The propeller shaft of a small underwater vehicle runs in two 7001 angular-contact bearings (12 × 28 × 8). This part keeps their inner rings apart and passes the shaft's thrust to the front one.

Datum: the front face of the aft bearing. The rear face of the front bearing lies 55 mm ahead of it. The shaft between them is stainless steel, 12.00 mm across, with a 3 mm cross hole midway for a pin. The inner rings are about 17 mm across at their faces, and the housing round the part has a 28 mm bore.

The worst thrust is 565 N forward: 355 N of sea pressure and 210 N from the propeller. It turns with the shaft at up to 2,000 rpm, in the dry behind the seals. We build 20 a year.

The thrust has to leave the shaft through the pin, so I make a tube that the pin crosses. It is turned in 316 like the shaft, with both ends faced: they set the bearings' spacing of 55 mm.

The outside is 16 mm, which bears on the inner rings and stays clear of everything that stands still. The bore is 12.1 mm, so the sleeve slides over the ground shaft and the pin alone places it.

The pin hole is reamed to 3 mm through both walls, midway along. In double shear the pin sees 565/(2 × 7.07) = 40 MPa. It bears on two walls of 1.95 mm: 565/(2 × 1.95 × 3) = 48 MPa, low for this steel. The edges of both ends are broken by 0.3 mm, so that no burr lifts a bearing ring.

The part in build123d (millimetres):

```python
"""Thrust sleeve. Pinned to the shaft between the bearings' inner rings.

z runs aft from the front bearing's rear face, so the datum, the aft bearing's front face, is at z = 55.
"""

import math
from build123d import *

def sin(degrees):
    return math.sin(math.radians(degrees))


def cos(degrees):
    return math.cos(math.radians(degrees))


def polar(r, angle):
    return r * cos(angle), r * sin(angle)


EDGE = 0.3
SHAFT_D = 12
SLEEVE_D = 16
SLEEVE_LENGTH = 55
SLEEVE_PIN_D = 3
SINKING = (Align.CENTER, Align.CENTER, Align.MAX)
CUT = Mode.SUBTRACT


def radial(angle, station, r=0):
    """A frame at that angle round the sleeve's axis, r out from it and at that station along it; its z points outward."""
    return Location(Plane((*polar(r, angle), station), (0, 0, 1), (*polar(1, angle), 0)))


ARC = "arc"


def barrel(r, z0, z1, edge=EDGE):
    """A round face with both edges broken; a negative edge opens a bore's mouths."""
    return [(r - edge, z0), (r, z0 + abs(edge)), (r, z1 - abs(edge)), (r - edge, z1)]


SLEEVE_OUTSIDE, SLEEVE_INSIDE = barrel(SLEEVE_D / 2, 0, SLEEVE_LENGTH), barrel(SHAFT_D / 2 + 0.05, 0, SLEEVE_LENGTH, -EDGE)


def half_section(outside, inside=()):
    """The section to revolve about z. Where the inside is blind or missing, it closes on the axis."""
    points = [*outside, *inside[::-1]] if inside else [*outside, (0, outside[-1][1])]
    if points[-1][0] == 0:
        points.append((0, outside[0][1]))
    points.append(points[0])
    with BuildSketch(Plane.XZ) as section:
        with BuildLine():
            for k, (start, end) in enumerate(zip(points, points[1:])):
                if ARC in end:
                    ThreePointArc(start, end[:2], points[k + 2])
                elif ARC not in start and math.dist(start, end) > 1e-6:
                    Line(start, end)
        make_face()
    return section.sketch


def drill(d, depth):
    """A hole that sinks from each current place."""
    Cylinder(d / 2, depth, align=SINKING, mode=CUT)


with BuildPart() as sleeve:
    revolve(half_section(SLEEVE_OUTSIDE, SLEEVE_INSIDE), Axis.Z)
    with Locations(radial(0, SLEEVE_LENGTH / 2, SLEEVE_D / 2)):
        drill(SLEEVE_PIN_D, SLEEVE_D)

result = sleeve.part
```
